A small wiper clears rain off the zoom camera's window, and I'd like you to do its arm. Take the motor shaft's axis as datum, with heights from the glass.

The shaft is 4 mm with a 0.5 mm flat and ends at 16 mm. It swings 76° and gives 0.4 N m at most, for instance when the blade is frozen on. The shaft's flat faces square to the blade, to the right as you look out along the blade from the axis with the glass below. The blade hangs on a leaf spring, 7 mm wide and 0.3 thick, which is held by two M3 screws at 10.5 and 17.5 mm from the axis, with its underside at 11 mm. The spring presses with 1.1 N. Nothing but the blade and its spring may come nearer to the glass than 5 mm, and the housing's hood is 12.5 mm from the axis. Only 150 a year.

For 150 pieces this small, a mould isn't worth buying, so the arm is milled from 6061 flat bar in two set-ups and finished in black.

The hub is 11 mm across and 10 high. It starts 6 mm above the glass, ends level with the shaft, and clears the hood by 7 mm. An M3 set screw at half its height presses on the shaft's flat, so the arm can't slip round and comes off for service.

The stub is 7 mm wide, like the spring, and 5 mm high, which puts its top at the spring's 11 mm and gives the two M3 threads their length. It reaches 22 mm from the axis, just past the second screw. If the blade is frozen, 0.4 N m bends it sideways at the first screw hole: 400 / 37.6 mm³ = 11 MPa. Fillets of 3.5 mm join stub and hub.

CAD program (OpenSCAD, mm):

```openscad
// Wiper arm. z = 0 is the hub's underside, 6 mm above the glass; the blade lies toward +x.

$fn = 96;
eps = 0.01;

WIPER_HUB = [11, 10];   // diameter, height
WIPER_BAR = [7, 5];     // width, thickness
WIPER_STUB = 22;
LEAF_SCREWS = [10.5, 17.5];

hub_bore = 4;
cross_bore = 3;
screw_bore = 3;
fillet_r = 3.5;

// Centre of the fillet between the hub and the bar's side
fillet_y = WIPER_BAR[0] / 2 + fillet_r;
fillet_x = sqrt(pow(WIPER_HUB[0] / 2 + fillet_r, 2) - pow(fillet_y, 2));

module bar_plan() {
    r = WIPER_BAR[0] / 2;
    hull()
        for (x = [r, WIPER_STUB - r])
            translate([x, 0]) circle(r);

    // Filleted web where the bar leaves the hub
    difference() {
        polygon([[0, 0], [fillet_x, -fillet_y], [fillet_x, fillet_y]]);
        for (side = [-1, 1])
            translate([fillet_x, side * fillet_y]) circle(fillet_r);
    }
}

module wiper_arm() {
    difference() {
        union() {
            linear_extrude(WIPER_BAR[1]) bar_plan();
            cylinder(d = WIPER_HUB[0], h = WIPER_HUB[1]);
        }

        translate([0, 0, -eps])
            cylinder(d = hub_bore, h = WIPER_HUB[1] + 2 * eps);

        // Cross hole, from the -y side into the hub's bore
        translate([0, 0, WIPER_HUB[1] / 2])
            rotate([90, 0, 0])
                cylinder(d = cross_bore, h = WIPER_HUB[0]);

        for (x = LEAF_SCREWS)
            translate([x, 0, -eps])
                cylinder(d = screw_bore, h = WIPER_BAR[1] + 2 * eps);
    }
}

wiper_arm();
```
